A cleaning robot wipes the floor with two of these, each carried under a flat plastic disc of 124 mm diameter that spins at 180 rpm and presses down with 4 N. The discs' axes are 130 mm apart, and a hub 11.2 mm across stands 3.8 mm down from the middle of each. Water drips through openings in the disc, 36 to 53 mm from its axis. The owner takes the piece off by hand to wash or replace it, and the station scrubs it against plastic ribs after each run. The first fit takes 120,000 a year, spares not counted.

This is a wearing part that must soak, scrub and come off by hand. I cut it from felt sheet, a microfibre pile on a loop backing that clings to hook tape on the disc. A steel-rule die makes a plain ring quickly, and a spare costs little.

The ring is 128 mm across. It reaches 2 mm past the disc, so cloth and not plastic meets the skirting board, and leaves 2 mm to its neighbour. A larger ring would soon rub on the other one.

It is 5 mm thick, which puts the wiping face 1.2 mm below the hub, so the hub stays off the floor. The 12 mm hole clears the hub by 0.4 mm all round, so the hub centres the pad as it is put on, and the two pads together take up at most 0.8 mm of the 2 mm between them. A 24 mm hole would clear the hub by 6.4 mm and centre nothing, and two pads put on 1 mm off centre toward each other already touch. The cloth covers the ring under the drip openings. On about 128 cm² the 4 N gives an even, light 0.3 kPa.

The part in build123d (millimetres):

```python
"""Mop pad."""

import math
from build123d import *

MOP_D = 128
PAD_THICK = 5


def outline(points):
    """A closed sketch through (x, y) corners; a third number rounds that corner."""
    if sum(a[0] * b[1] - a[1] * b[0] for a, b in zip(points, points[1:] + points[:1])) < 0:
        points = points[::-1]
    ends = []
    for k, p in enumerate(points):
        here, r = Vector(*p[:2]), p[2] if len(p) > 2 else 0
        a, b = ((Vector(*q[:2]) - here).normalized() for q in (points[k - 1], points[(k + 1) % len(points)]))
        half = math.radians(a.get_angle(b)) / 2
        reach = r / math.tan(half) if r else 0
        ends.append((here + a * reach, here + (a + b).normalized() * (r / math.sin(half) - r) if r else None, here + b * reach))
    edges = []
    for (start, middle, end), following in zip(ends, ends[1:] + ends[:1]):
        if middle is not None:
            edges.append(Edge.make_three_point_arc(start, middle, end))
        if (following[0] - end).length > 1e-6:
            edges.append(Edge.make_line(end, following[0]))
    return upright(Face(Wire(edges)))


def upright(sketch):
    return sketch if sketch.normal_at().Z > 0 else -sketch


def turn(profile, at=(0, 0), mode=Mode.ADD, arc=360, start=0):
    """Revolves an (r, z) profile about the upright axis through at."""
    section = Pos(at[0], at[1], 0) * Rot(0, 0, start) * (Plane.XZ * outline(profile))
    return revolve(section, Axis((at[0], at[1], 0), (0, 0, 1)), arc, mode=mode)


outside = MOP_D
inside = 12  # 0.4 clear all round the disc's 11.2 hub, which centres the pad
long = PAD_THICK

with BuildPart() as piece:
    turn([(inside / 2, 0), (outside / 2, 0), (outside / 2, long), (inside / 2, long)])

result = piece.part
```
